- Covers the sheave that drives a boom's 4 mm wire rope, from below and from the sides, and keeps a slack rope in its groove.
- Datum: the sheave's upright axis, at groove height.
- Sheave: 136 mm across, with a rim 18 mm high. A bolt head under it reaches 19.3 mm below the datum.
- The rope runs off to the front in two strands, 62.5 mm to each side.
- Behind stands a 3 mm steel flange, its rear face 130 mm from the axis. It spans 8 to 42 mm above the datum and may be drilled.
- The boom stops 240 mm in front of the axis.
- Load: a 50 N tug at any edge.
- Humid air. The guard must come off from below for rope changes. 120 a year.

The only place to hold on is the flange behind, so the guard is an open tray that reaches forward from it. The back wall lies on the flange's rear face, with two 6.6 mm holes 100 mm apart. Two M6 screws out, and it drops away.

The side walls stand 2 mm off the rim. That is half the rope's thickness, so a slack rope cannot slip out where it runs on and off. Behind the sheave the back wall is 62 mm off the rim, and alone it would let the rope out. So a tongue 30 mm wide is cut from the floor there and turned up 2 mm off the rim, as high as the side walls. At its corners the gap is 3.6 mm, still less than the rope. That holds the rope at three places, a quarter turn apart. The window that the tongue leaves begins where the sheave ends, so the floor still covers the sheave from below. The side walls are 31 mm high and end 6 mm above groove height. The floor clears the bolt head by 3.7 mm. The front stays open for both strands, and the floor runs 12 mm past the sheave.

I use 2 mm DX51D, cut flat and folded four times, the tongue first. The back fold is the weak line: 50 N × 210 mm over 88 mm³ is about 120 MPa, enough for a tug. The tongue sees less: 50 N × 31 mm over 20 mm³ is about 78 MPa. The side walls stiffen the floor, also beside the window. No finish is needed after folding.

CAD program (CadQuery, mm):

```python
"""Sheave guard.

The origin lies on the sheave's axis at the underside of the floor, 25 mm below groove height; y runs to the rear, z up.
"""

import cadquery as cq

THIN = 2
CLEAR = {3: 3.4, 4: 4.5, 6: 6.6, 8: 9, 10: 11}
DRIVE_Y = 19410
DRIVE_L = 340
GEAR_Y = 19450
GUARD_Z, GUARD_W, GUARD_L, GUARD_WALL, GUARD_BOLT, GUARD_BOLT_Z = 1323, 144, 212, 31, 50, 1368
TONGUE_Y, TONGUE_W = 70, 30  # its front face stands 2 mm behind the rim


def folded(start, end, height, width, t):
    """A sheet lying from start to end along y, its rear end turned up to the height."""
    return (
        cq.Workplane("YZ")
        .moveTo(start, 0)
        .lineTo(end - 2 * t, 0)
        .tangentArcPoint((2 * t, 2 * t))
        .lineTo(end, height)
        .lineTo(end - t, height)
        .lineTo(end - t, 2 * t)
        .tangentArcPoint((-t, -t))
        .lineTo(start, t)
        .close()
        .extrude(width / 2, both=True)
    )


half, back = GUARD_W / 2, DRIVE_Y + DRIVE_L / 2 - GEAR_Y + THIN
rear, side = TONGUE_Y + THIN, TONGUE_W / 2 + THIN  # the tongue's rear face, and half its window's width

# Floor and side walls
guard = (
    cq.Workplane("XZ", origin=(0, back - 2 * THIN, 0))
    .moveTo(-half, GUARD_WALL)
    .lineTo(-half, 2 * THIN)
    .tangentArcPoint((2 * THIN, -2 * THIN))
    .lineTo(half - 2 * THIN, 0)
    .tangentArcPoint((2 * THIN, 2 * THIN))
    .lineTo(half, GUARD_WALL)
    .lineTo(half - THIN, GUARD_WALL)
    .lineTo(half - THIN, 2 * THIN)
    .tangentArcPoint((-THIN, -THIN))
    .lineTo(2 * THIN - half, THIN)
    .tangentArcPoint((-THIN, THIN))
    .lineTo(THIN - half, GUARD_WALL)
    .close()
    .extrude(GUARD_L - 2 * THIN)
)

# Rear wall
guard = guard.union(folded(back - GUARD_L, back, GUARD_BOLT_Z - GUARD_Z + 12, GUARD_W - 6 * THIN, THIN))

# The tongue keeps a slack rope in its groove behind the sheave; it is cut from the window and turned up
window = cq.Workplane("XY", origin=(0, rear - 2 * THIN, 0)).box(
    2 * side, GUARD_WALL + 2 * THIN, THIN, centered=(True, False, False)
)
guard = guard.cut(window).union(folded(0, rear, GUARD_WALL, TONGUE_W, THIN))

# Bolt holes in the rear wall
bolts = (
    cq.Workplane("XZ", origin=(0, back, GUARD_BOLT_Z - GUARD_Z))
    .pushPoints([(GUARD_BOLT, 0), (-GUARD_BOLT, 0)])
    .circle(CLEAR[6] / 2)
    .extrude(THIN)
)

result = guard.cut(bolts)
```
